Arc gas drives this tube, with the contact it is fixed to, 16 mm outward. It carries the arc-quenching liner and guides a 12.7 mm probe into it. Zero is its rear end.

- Contact: M18 x 0.75 male thread from 0 to 7.6 mm. Its fingers reach +34 and swell to about 16.4 mm.
- Liner: acetal, melting at 165 °C, 18 mm outside, from +35 to +83, with two grooves 0.6 mm deep.
- Surroundings: metal sleeve, 24.5 mm bore from −5 to +41, then a nose piece at least as wide, ending at +86.
- Foam band: 12 mm wide, 1.5 thick when free, to be squeezed by a third. It must stay inside the sleeve's bore through the whole stroke.

Gas reaches 3 MPa behind the tube and must not leak past freely, even if the foam is lost. At the end the tube stops from 15 m/s within 1 mm. A plug that has fired must be obvious to the eye.

The tube sees arc heat and a hard stop, so it is glass-filled, flame-retardant PBT, moulded straight over the liner. Pins fill and chill the liner's bore, and the gate sits at the rear end, far from the acetal. The plastic flows into the liner's grooves and over its ends, so nothing needs gluing.

Outside it is 24.2 mm, 0.15 a side in the sleeve. That narrow gap throttles the gas even without the foam. The foam's groove, 22.5 mm across and 13 wide, starts at 10.5 mm. After 16 mm of travel the band ends at 39 mm, still inside the bore that ends at 41.

At the stop, housing and liner, about 36 g, pull on the thread with some 4 kN, or roughly 20 MPa in shear.

The room round the fingers tapers from 17.3 mm, as draft, and leaves them space to open. Four guides at the mouth, 13.6 mm across, centre the probe. Before firing, the tube stands only 0.7 mm out of the nose; about 17 mm of red plastic standing out shows that the plug has fired.

CAD program (build123d, mm):

```python
"""Snuffer housing. Tube moulded over the liner and screwed onto the piston contact; four guides centre the probe."""

from math import radians, tan
from build123d import *

LENGTH = 218.7
HOUSING_AT = 132
SEAL_AT = 143
LINER_AT = 167
DRAFT, PIN_DRAFT = 2 * tan(radians(1)), 2 * tan(radians(0.6))  # on the diameter, for each mm
EDGE, LEAD = 0.3, 1  # groove walls lean by EDGE; LEAD sizes the tapers in the liner's throat and on the guides
ROOT_R = 0.6  # small corners of mouldings
SHANK_D = 18
SHANK_THREAD_L = 8.5
FINGER_ROOT_D = 16.2
SHANK_LEAD = (SHANK_D - FINGER_ROOT_D) / 2
HOUSING_D, HOUSING_L, HOUSING_R = 24.2, LENGTH - HOUSING_AT, 0.5  # its close fit in the sleeve throttles the gas, with or without the seal
FINGER_ROOM_D, MOUTH_D = 17.3, 17
LINER_Z = LINER_AT - HOUSING_AT
GUIDES, GUIDE_W, GUIDE_D, GUIDE_LAND = 4, 3, 13.6, 1.5
SEAL_SEAT_D = 22.5
SEAL_W = 12
SEAL_PLAY = 0.5
LINER_D, LINER_BORE, LINER_L, LINER_WAIST_Z = 18, 13, 48, 28
GAS_ROOM_D, GAS_ROOM_L = 14.6, 5
KEY_GROOVE_D, KEY_GROOVE_W, KEY_GROOVES_Z = 16.8, 3, (11, 40)


def half_section(*corners):
    """A sketch to revolve about Z, through corners (diameter, z) or (diameter, z, fillet radius)."""
    with BuildSketch(Plane.XZ) as section:
        Polygon(*[(d / 2, z) for d, z, *_ in corners], align=None)
        for d, z, radius in (c for c in corners if len(c) == 3):
            fillet(section.vertices().sort_by_distance((d / 2, z))[0], radius)
    return section.sketch


def make_snuffer_liner():
    """Gives off the gas that puts out the arc; two grooves key it in the housing."""
    throat = GAS_ROOM_L + LEAD
    with BuildPart() as liner:
        revolve(half_section((GAS_ROOM_D, 0), (LINER_D, 0), (LINER_D, LINER_L),
                             (LINER_BORE + PIN_DRAFT * (LINER_L - LINER_WAIST_Z), LINER_L), (LINER_BORE, LINER_WAIST_Z),
                             (LINER_BORE + PIN_DRAFT * (LINER_WAIST_Z - throat), throat),
                             (GAS_ROOM_D - DRAFT * GAS_ROOM_L, GAS_ROOM_L)), Axis.Z)
        for z in KEY_GROOVES_Z:
            revolve(half_section((KEY_GROOVE_D, z, ROOT_R), (LINER_D, z - EDGE), (LINER_D, z + KEY_GROOVE_W + EDGE),
                                 (KEY_GROOVE_D, z + KEY_GROOVE_W, ROOT_R)), Axis.Z, mode=Mode.SUBTRACT)
    return liner.part


mouth = LINER_Z + LINER_L
seal_foot, seal_top = SEAL_AT - HOUSING_AT - SEAL_PLAY, SEAL_AT - HOUSING_AT + SEAL_W + SEAL_PLAY
with BuildPart() as housing:
    revolve(half_section((SHANK_D, 0), (HOUSING_D, 0, HOUSING_R), (HOUSING_D, seal_foot - EDGE), (SEAL_SEAT_D, seal_foot, ROOT_R),
                         (SEAL_SEAT_D, seal_top, ROOT_R), (HOUSING_D, seal_top + EDGE), (HOUSING_D, HOUSING_L, HOUSING_R),
                         (MOUTH_D + DRAFT * (HOUSING_L - mouth), HOUSING_L), (MOUTH_D, mouth), (GAS_ROOM_D, mouth),
                         (GAS_ROOM_D, LINER_Z), (FINGER_ROOM_D - PIN_DRAFT * (LINER_Z - SHANK_THREAD_L), LINER_Z),
                         (FINGER_ROOM_D, SHANK_THREAD_L - (FINGER_ROOM_D - FINGER_ROOT_D) / 2),
                         (SHANK_D, SHANK_THREAD_L - SHANK_LEAD)), Axis.Z)
    add(Pos(Z=LINER_Z) * make_snuffer_liner(), mode=Mode.SUBTRACT)
    guide = extrude(half_section((GUIDE_D, mouth), (LINER_D, mouth), (LINER_D, HOUSING_L), (MOUTH_D - LEAD, HOUSING_L),
                                 (GUIDE_D + DRAFT * GUIDE_LAND, mouth + GUIDE_LAND)), GUIDE_W / 2, both=True, mode=Mode.PRIVATE)
    with PolarLocations(0, GUIDES, 180 / GUIDES):
        add(guide)

result = housing.part
```
